Each stator tooth of a servo motor needs an insulator at both ends, which supports the coil where it turns round the tooth. Radii are from the motor axis, heights from the stack's end face, in mm.

- Tooth: one of 12, 11 wide, between slots whose flat floors lie square to it at radius 56.5 (58.5 in mid-slot), with a Ø3 hole behind it at radius 59.5.
- Slot liners stand 4 past the stack and lie along the cap's sides. Wire must stay 4 from iron along any surface.
- Coil of 1.09 wire from radius 36.4 to 56.1. It builds up 1.8 thick at the inner end and 7.1 at the outer.
- Coil tails need a place to be hooked.
- The rotor passes through a bore of radius 32.5; the housing begins at 62.3.
- At the rear, a connection ring rests on the caps, 15 above the stack.
- Winding at 120 °C; 120,000 a year.

At 120,000 a year this is a moulding. PBT-GF30 V0 insulates and is flame-retardant. The mould parts on the face that lies on the stack.

The saddle is as wide as the tooth, so the liner ends lie flat along it. It is 5.2 high: 4 for the surface path, and 1.2 for the radius round which the wire bends. Its underside is hollowed to walls of about 1.8, which avoids a thick lump that would sink.

The inner wall is 9 high, above the coil's 7.0 there. The outer wall is 15 high and 26 wide, because the coil reaches 12.3 and spreads to 25.7. That height also carries the connection ring. Two notches in its top edge hold the wire while the needle starts and ends a coil.

A foot reaches out to radius 61.5, inside the housing, and carries a Ø2.85 peg, 5 long, that sets the cap on its tooth.

The part in CadQuery (millimetres):

```python
"""End cap. Its saddle has the width of the tooth, so that the liners' ends lie along it."""

import math
import cadquery as cq

TOOTH_W = 11
SLOT_FLOOR = 56.5
PEG_AT, PEG_D, PEG_L, PEG_PLAY = 59.5, 3, 5, 0.15
LINER_OVER = 4
COIL_IN = 36.4
COIL_OUT = 56.1
COIL_BEND = 1.2
SADDLE_H = LINER_OVER + COIL_BEND
CAP_T, CAP_IN_T, CAP_IN_H, CAP_OUT_W, CAP_OUT_H, CAP_FOOT_W, CAP_FOOT_TO = 1.8, 3, 9, 26, 15, 7, 61.5
CAP_SLOT_W, CAP_SLOT_H, CAP_SLOT_AT, MOULD_DRAFT = 2, 2, 6, 1

lean = SADDLE_H * math.tan(math.radians(MOULD_DRAFT))
saddle = (
    cq.Sketch()
    .polygon([
        (-TOOTH_W / 2, 0),
        (TOOTH_W / 2, 0),
        (TOOTH_W / 2 - lean, SADDLE_H),
        (lean - TOOTH_W / 2, SADDLE_H),
        (-TOOTH_W / 2, 0),
    ])
    .vertices(">Y")
    .fillet(COIL_BEND)
)
cap = cq.Workplane("YZ", origin=(COIL_IN - 1, 0, 0)).placeSketch(saddle).extrude(SLOT_FLOOR - COIL_IN + 2)

inner_wall = (
    cq.Workplane("XY", origin=(COIL_IN - 0.1 - CAP_IN_T / 2, 0, 0))
    .rect(CAP_IN_T, TOOTH_W - 0.4)
    .extrude(CAP_IN_H, taper=MOULD_DRAFT)
)
pocket = (
    cq.Workplane("XY", origin=((COIL_IN + COIL_OUT) / 2, 0, 0))
    .placeSketch(cq.Sketch().rect(COIL_OUT - COIL_IN, TOOTH_W - 2 * CAP_T).vertices().fillet(1))
    .extrude(SADDLE_H - CAP_T, taper=2 * MOULD_DRAFT)
)
outer_wall = (
    cq.Workplane("XY", origin=(SLOT_FLOOR + CAP_T / 2, 0, 0))
    .placeSketch(cq.Sketch().rect(CAP_T, CAP_OUT_W).vertices().fillet(0.5))
    .extrude(CAP_OUT_H, taper=MOULD_DRAFT)
)
cap = cap.union(inner_wall).cut(pocket).union(outer_wall)

for y in (-CAP_SLOT_AT, CAP_SLOT_AT):
    slot = (
        cq.Workplane("YZ", origin=(SLOT_FLOOR, y, CAP_OUT_H - CAP_SLOT_H))
        .polyline([
            (-CAP_SLOT_W / 2, 0),
            (CAP_SLOT_W / 2, 0),
            (CAP_SLOT_W / 2 + 0.3, CAP_SLOT_H),
            (-CAP_SLOT_W / 2 - 0.3, CAP_SLOT_H),
        ])
        .close()
        .extrude(CAP_T)
    )
    cap = cap.cut(slot)  # the wire is hooked in these

foot = (
    cq.Workplane("XY", origin=((SLOT_FLOOR + 0.5 + CAP_FOOT_TO) / 2, 0, 0))
    .rect(CAP_FOOT_TO - SLOT_FLOOR - 0.5, CAP_FOOT_W)
    .extrude(CAP_T, taper=MOULD_DRAFT)
)
peg = (
    cq.Workplane("XY", origin=(PEG_AT, 0, -PEG_L))
    .circle((PEG_D - PEG_PLAY) / 2)
    .extrude(PEG_L)
    .faces("<Z")
    .edges()
    .chamfer(0.4)
)

result = cap.union(foot).union(peg)
```
